- Fixed housing at the top of a drone's camera gimbal: it carries the yaw motor and the control board. 50 a year.
- Datum: yaw axis, z = 0 at the motor's upper face; y aft, mm.
- Motor hangs below: 35 across, 15 high, bore 9, four M2 threads on a 19 circle; its lead comes up at y = 14. A slip ring drops into the bore from above.
- The turning arm's hub, 46 across, ends at z = −15, with a collar of 38.2 up to −13.5.
- A lid plate, 2 thick, lies at z = 34 and holds the part by screws at (±28, ±27).
- A carrier plate with a 52 hole has its top at z = 6. Posts 6 thick stand at (±42, 0) and (0, 42).
- Board: 48 × 48 × 8, four holes 41 apart, plugs at the rear and underneath.
- 0.4 kg hangs from it; landings reach 20 g.

A box above and a neck below make one print in ASA; a mould for 50 a year would never pay.

The box is 72 mm square with cut corners, which leaves 3 mm to the posts. The neck is 46 mm outside, so it has 3 mm to sway in the carrier plate's hole. Inside it is 40 mm wide, clears the turning collar by 0.9 mm, and ends 1 mm above the hub, so the motor is shrouded.

The motor hangs from a 3 mm web, centred by a shallow rim with 0.1 mm play. The web has the 9 mm bore, four screw holes and a 5 mm hole for the motor's lead. The board stands on four bosses 5 mm above the floor, so its lower plugs and the leads from the neck have room. It sits 9 mm aft, with its rear plugs at an opening 34 mm wide.

At 20 g the load is 78 N, about 20 N for each of four thread-forming screws, in posts that stand nearly the full height of the box.

The model, in build123d:

```python
"""Gimbal base. The control box, and under it the neck that shrouds the yaw motor. The controller stands on bosses, clear of the leads that come up the neck. Heights here are 70 more than the brief's: the motor's upper face lies at z = 70."""

import math
from build123d import *

ON = (Align.CENTER, Align.CENTER, Align.MIN)
UNDER = (Align.CENTER, Align.CENTER, Align.MAX)
CLEAR = {2: 2.4, 2.5: 2.9, 3: 3.4}  # ISO 273 clearance holes
PILOT = {2.2: 1.7, 2.9: 2.3}  # for thread-forming screws
WALL = 2
BIG_MOTOR = (35, 15, 9, 19)
RIM = 1.5
RIM_PLAY = 0.1
YAW_HUB_D = 46
YAW_HUB = (46, 55)
YAW_WEB = YAW_HUB[1] + BIG_MOTOR[1]
BASE_W, BASE_CUT, BASE_Z, BASE_SCREW_AT = 72, 10, (85, 104), (28, 27)
CONTROLLER_Y = 9
CONTROLLER_Z = 92
CONTROLLER_SCREW = 20.5
CONTROLLER_PORT = 11
YAW_LEAD_Y = 14


def fourfold(x, y):
    return [(x, y), (-x, y), (-x, -y), (x, -y)]


def polar(r, angle):
    return r * math.cos(math.radians(angle)), r * math.sin(math.radians(angle))


def ring(d, count, start=0):
    return [polar(d / 2, start + 360 * i / count) for i in range(count)]


def motor_rim(motor):
    """Centres a gimbal motor's face; up from each current place."""
    Cylinder(motor[0] / 2 + RIM_PLAY + RIM, RIM, align=ON)
    Cylinder(motor[0] / 2 + RIM_PLAY, RIM, align=ON, mode=Mode.SUBTRACT)


def facing(origin, normal):
    return Location(Plane(origin, z_dir=normal))


CONTROLLER_SCREWS = fourfold(CONTROLLER_SCREW, CONTROLLER_SCREW)


def base_plan(inset=0):
    with BuildSketch() as plan:
        Rectangle(BASE_W - 2 * inset, BASE_W - 2 * inset)
        chamfer(plan.vertices(), BASE_CUT - 0.6 * inset)
        fillet(plan.vertices(), 4 - inset)
    return plan.sketch


def motor_screws(motor):
    return ring(motor[3], 4, 45)


low, top = BASE_Z
with BuildPart() as base:
    extrude(Plane.XY.offset(low) * base_plan(), top - low)
    extrude(Plane.XY.offset(low + WALL) * base_plan(WALL), top - low, mode=Mode.SUBTRACT)
    with Locations([(x, y, top) for x, y in fourfold(*BASE_SCREW_AT)]):
        Cylinder(3.6, top - low - 1, align=UNDER)
        Cylinder(PILOT[2.2] / 2, 10, align=UNDER, mode=Mode.SUBTRACT)
    with Locations((0, 0, YAW_HUB[1] + 1)):
        Cylinder(YAW_HUB_D / 2, low - YAW_HUB[1] - 1, align=ON)
        Cylinder(YAW_HUB_D / 2 - 3, BIG_MOTOR[1] - 1, align=ON, mode=Mode.SUBTRACT)
    with Locations(facing((0, 0, YAW_WEB), (0, 0, -1))):
        motor_rim(BIG_MOTOR)
    with Locations((0, 0, YAW_WEB + 3)):
        Cylinder(YAW_HUB_D / 2 - 3, 20, align=ON, mode=Mode.SUBTRACT)
    Hole(BIG_MOTOR[2] / 2)
    with Locations(motor_screws(BIG_MOTOR)):
        Hole(CLEAR[2] / 2)
    with Locations((0, YAW_LEAD_Y)):
        Hole(2.5)  # for the yaw motor's lead
    with Locations([(x, y + CONTROLLER_Y, CONTROLLER_Z) for x, y in CONTROLLER_SCREWS]):
        Cylinder(3, CONTROLLER_Z - low - 1, align=UNDER)
        Cylinder(PILOT[2.2] / 2, CONTROLLER_Z - low - 0.8, align=UNDER, mode=Mode.SUBTRACT)
    with Locations((0, BASE_W / 2, CONTROLLER_Z - 1)):
        Box(2 * CONTROLLER_PORT + 12, 2 * WALL + 1, top - low, align=ON, mode=Mode.SUBTRACT)  # the cord's two plugs go in here

result = base.part
```
